A switch blade consists of two parallel jaws that grip a contact between them. This is the jaw that also anchors the clamping screw.

- It shares 600 A, and 12.5 kA for 1 s, equally with its partner.
- It turns on a 12 mm pin, which is the datum. There it bears on a 10 mm thick copper tongue.
- When closed, it grips a 10 mm thick tab that begins 168 mm from the pin along the blade.
- A shoulder screw crosses both jaws 95 mm from the pin. Its 10 mm shoulder seats on this jaw's inner face and its M8 thread is 6 mm long. A spring on it clamps the pair with 280 N.
- A 20 mm insulating rod drives the blade, 80 mm from the pin and square to the blade. It pushes each jaw with about 210 N.
- An arcing tip 24 mm long and 6 mm thick sits on the edge away from the rod, centred 183 mm out.
- Sealed gas, no upkeep. Make 480 a year.

This jaw is a conductor, a lever and a nut in one flat piece. I cut it from 6 mm copper, then drill, tap and silver-plate it, because both ends are sliding contacts.

- **Length:** 200 mm from the pin laps the tab by 32 mm.
- **Slit:** a 4 mm slit splits the front 84 mm into two fingers. Each finds its own seat on the tab, so the jaw touches in two places instead of one.
- **Width:** the body is 40 mm wide and the nose 32 mm. The least section is at the slit nose: 300 A / (28 x 6) = 1.8 A/mm².
- **Nose edge:** it runs straight for 30 mm, up to the 5 mm corner, so the 24 mm arcing tip sits flat on it.
- **Drive arm:** it is part of the same blank, so no joint can work loose between arm and blade. A 15 mm radius eases its inner corner.
- **Thread:** M8 through the full 6 mm uses all of the screw's thread and needs no loose nut.

The model, in OpenSCAD:

```openscad
// Tapped jaw. The jaw screw's shoulder is seated on its inner face.

$fn = 96;

BLADE_L = 200;
BLADE_W = 40;
JAW_T = 6;
JAW_BOLT_R = 95;
CRANK_R = 80;
PIVOT_D = 12;
CROSS_ROD_D = 20;
NOSE_W = 32;
NOSE_TAPER = [110, 165];
NOSE_CORNER_R = 5;
JAW_SLIT = 4;
JAW_SLIT_R = 118;

CRANK_HEEL_R = BLADE_W / 2 - 1;
CRANK_TOE_R = 17;
CRANK_FILLET_R = 15;

hole = 8;

function polar(radius, angle, centre = [0, 0]) =
    centre + radius * [cos(angle), sin(angle)];

function arc(radius, from, to, centre = [0, 0], steps = $fn / 2) =
    [for (i = [0:steps]) polar(radius, from + (to - from) * i / steps, centre)];

// Two round ends and the tangents between them.
module arm(start, start_r, end, end_r) {
    run = end - start;
    heading = atan2(run.y, run.x);
    lean = acos((start_r - end_r) / norm(run));
    polygon(concat(
        arc(start_r, heading + lean, heading + 360 - lean, start),
        arc(end_r, heading - lean, heading + lean, end)
    ));
}

module blade() {
    half = concat(
        [[0, BLADE_W / 2], [NOSE_TAPER[0], BLADE_W / 2], [NOSE_TAPER[1], NOSE_W / 2]],
        arc(NOSE_CORNER_R, 90, 0,
            [BLADE_L - NOSE_CORNER_R, NOSE_W / 2 - NOSE_CORNER_R], $fn / 4)
    );
    polygon(concat(half, [for (i = [len(half) - 1:-1:0]) [half[i].x, -half[i].y]]));
}

// Fills the inner corner between the blade's upper edge and the crank.
module crank_fillet() {
    tilt = asin((CRANK_HEEL_R - CRANK_TOE_R) / CRANK_R);
    v = BLADE_W / 2 + CRANK_FILLET_R;
    u = (CRANK_HEEL_R + CRANK_FILLET_R - v * sin(tilt)) / cos(tilt);
    polygon(concat(
        [[0, 0], [u, 0]],
        arc(CRANK_FILLET_R, 270, 180 + tilt, [u, v])
    ));
}

module face() {
    difference() {
        union() {
            blade();
            circle(d = BLADE_W);
            arm([0, 0], CRANK_HEEL_R, [0, CRANK_R], CRANK_TOE_R);
            crank_fillet();
        }
        arm([JAW_SLIT_R, 0], JAW_SLIT / 2, [BLADE_L + BLADE_W, 0], JAW_SLIT / 2);
        circle(d = PIVOT_D + 0.1);
        translate([JAW_BOLT_R, 0]) circle(d = hole);
        translate([0, CRANK_R]) circle(d = CROSS_ROD_D + 0.1);
    }
}

rotate([90, 0, 90])
    linear_extrude(height = JAW_T)
        face();
```
